Between the elbow and the wrist of a display rover's instrument arm, one straight member joins two metal sockets. Each socket has a 20.1 mm bore, 28 mm deep, and their floors are 252 mm apart. The member is bonded in and crossed by a 4 mm spring pin 14 mm from each floor; both pins are parallel to the joints' axes. A visitor may pull on the tool with 100 N, also parallel to those axes. The tool then lies 318 mm beyond the mouth of the elbow's socket and 68 mm off the member's centre line. One 4 mm lead is tied along the outside. The arm should stay light, since its motors lift it. Two a year, for indoor use.

The sockets ask for something round, 20 mm across, and the motors ask for little mass, so I saw the piece from stock 6061-T6 tube. It is 252 mm long and reaches both socket floors.

The wall is 2 mm, which gives 464 mm³ against bending. At the mouth of the elbow's socket the visitor's pull makes 100 N × 0.318 m = 31.8 N·m, or 69 MPa. The 68 mm offset adds 6.8 N·m of twist, about 7 MPa of shear. The alloy yields at 240. The tube weighs about 80 g; a solid bar would weigh nearly three times as much.

Two 4 mm holes go through both walls, 14 mm from each end. They are drilled in one jig, because the pins set the angle between elbow and wrist. Both lie inside the sockets, away from the section with the highest stress.

The part in OpenSCAD (millimetres):

```openscad
// Forearm tube.

$fn = 96;

FOREARM = 340;
ARM_TUBE_D = 20;
ARM_WALL = 2;
SOCKET_FROM = 44;
ARM_PIN_D = 4;
ARM_PIN_AT = 58;

PIN_INSET = ARM_PIN_AT - SOCKET_FROM;
length = FOREARM - 2 * SOCKET_FROM;
eps = 0.1;

module make_tube(d, wall, length) {
    linear_extrude(length)
        difference() {
            circle(d = d);
            circle(d = d - 2 * wall);
        }
}

// A hole through a round piece, along x.
module across(d, z) {
    translate([0, 0, z])
        rotate([0, 90, 0])
            cylinder(d = ARM_PIN_D, h = d + 2 * eps, center = true);
}

difference() {
    make_tube(ARM_TUBE_D, ARM_WALL, length);
    for (z = [PIN_INSET, length - PIN_INSET])
        across(ARM_TUBE_D, z);
}
```
